A folded steel tray hangs in a rack by two ears, and the joint between ear and floor is too weak in twist. We need a piece at each side that ties them together; 40,000 a year for both sides.

Measure from the tray's middle (x), front face (y) and underside (z), in mm. The ear's rear face is at y 1.6 and the floor's top at z 1.6, with an inside bend radius of 0.8 between floor and front. A lip overhead has its underside at z 20.4. A circuit board reaches x 100.7. The cover's flange has its inner face at x 103.6 and starts at y 4.5. The rack's opening ends at x 111.1, and the floor is full width only to y 50.

Worst load: 150 N downward at y 52.3, close to one side. Indoor use.

The moment is about 7.8 N·m, and only 2.9 mm lies between board and cover, so the piece is an upright plate: 1.6 mm DC01 from x 101.4 to 103, 17.4 high, running back to y 48.5. Standing on edge, it is stiff in the direction of the load.

At the front a tab folds outward against the ear, to be laser welded there and along the floor. It ends at x 109.5, inside the rack's opening. The tab is 14.6 high, so it clears the floor's bend. That neck is the weakest section: 150 × 48.3 / (1.6 × 14.6² / 6) = 128 MPa if this side takes everything.

The shape is symmetrical about its middle height. Turned over, it serves the other side, so one progressive die makes all 40,000. A 4 mm hole locates it in the die and again in the welding jig.

The model, in OpenSCAD:

```openscad
// Side brace. The right one, about its middle height; turned over, it is the left one.

$fn = 96;
eps = 0.01;

SHEET = 1.6;
BEND_R = 0.8;
CORNER_R = 1.5;
BRACE_X = 103;
BRACE_END = 48.5;
BRACE_H = 17.4;
BRACE_TAB_X = 109.5;  // inside the rack's opening of 222.25
BRACE_TAB_H = 14.6;
BRACE_HOLE = 4;  // locates it in the die and in the welding jig
BRACE_HOLE_Y = 32;

function unit(v) = v / norm(v);

// Points of a right-angled corner p, rounded by r, between its neighbours a and b.
function corner(a, p, b, r) =
    let (u = unit(a - p), v = unit(b - p))
    r == 0 ? [p] :
    [for (i = [0 : $fn / 4])
        let (t = 360 * i / $fn)
        p + r * (u * (1 - sin(t)) + v * (1 - cos(t)))];

// Polygon rounded at its corners [x, y, radius].
module rounded(corners) {
    n = len(corners);
    points = [for (c = corners) [c[0], c[1]]];
    polygon([for (i = [0 : n - 1])
        each corner(points[(i + n - 1) % n], points[i], points[(i + 1) % n], corners[i][2])]);
}

// Corners reflected in x = 0, in the opposite order.
function mirrored(corners) =
    [for (i = [len(corners) - 1 : -1 : 0]) [-corners[i][0], corners[i][1], corners[i][2]]];

OUTER_R = BEND_R + SHEET;
BRACE_LINE = [
    [BRACE_TAB_X, SHEET, 0],
    [BRACE_X - SHEET, SHEET, OUTER_R],
    [BRACE_X - SHEET, BRACE_END, 0],
    [BRACE_X, BRACE_END, 0],
    [BRACE_X, 2 * SHEET, BEND_R],
    [BRACE_TAB_X, 2 * SHEET, 0]
];
BRACE_HALF = [
    [BRACE_TAB_H / 2, SHEET + OUTER_R, 0],
    [BRACE_TAB_H / 2, 2 * SHEET + OUTER_R, BEND_R / 2],
    [BRACE_H / 2, 2 * SHEET + OUTER_R, BEND_R],
    [BRACE_H / 2, BRACE_END, CORNER_R]
];
BRACE_CORNERS = concat(BRACE_HALF, mirrored(BRACE_HALF));

// Outline of the strip seen along Y, with the tab's end corners rounded.
module tab_outline() {
    hull() {
        translate([BRACE_X - 2 * SHEET, -BRACE_TAB_H / 2])
            square([SHEET, BRACE_TAB_H]);
        for (side = [-1, 1])
            translate([BRACE_TAB_X - CORNER_R, side * (BRACE_TAB_H / 2 - CORNER_R)])
                circle(r = CORNER_R);
    }
}

module strip() {
    intersection() {
        linear_extrude(height = BRACE_H, center = true)
            rounded(BRACE_LINE);
        translate([0, BRACE_END + SHEET, 0])
            rotate([90, 0, 0])
                linear_extrude(height = BRACE_END + SHEET)
                    tab_outline();
    }
}

module plate() {
    translate([BRACE_X, 0, 0])
        rotate([0, -90, 0])
            linear_extrude(height = SHEET)
                rounded(BRACE_CORNERS);
}

module hole() {
    translate([BRACE_X + eps, BRACE_HOLE_Y, 0])
        rotate([0, -90, 0])
            cylinder(d = BRACE_HOLE, h = SHEET + 2 * eps);
}

difference() {
    union() {
        strip();
        plate();
    }
    hole();
}
```
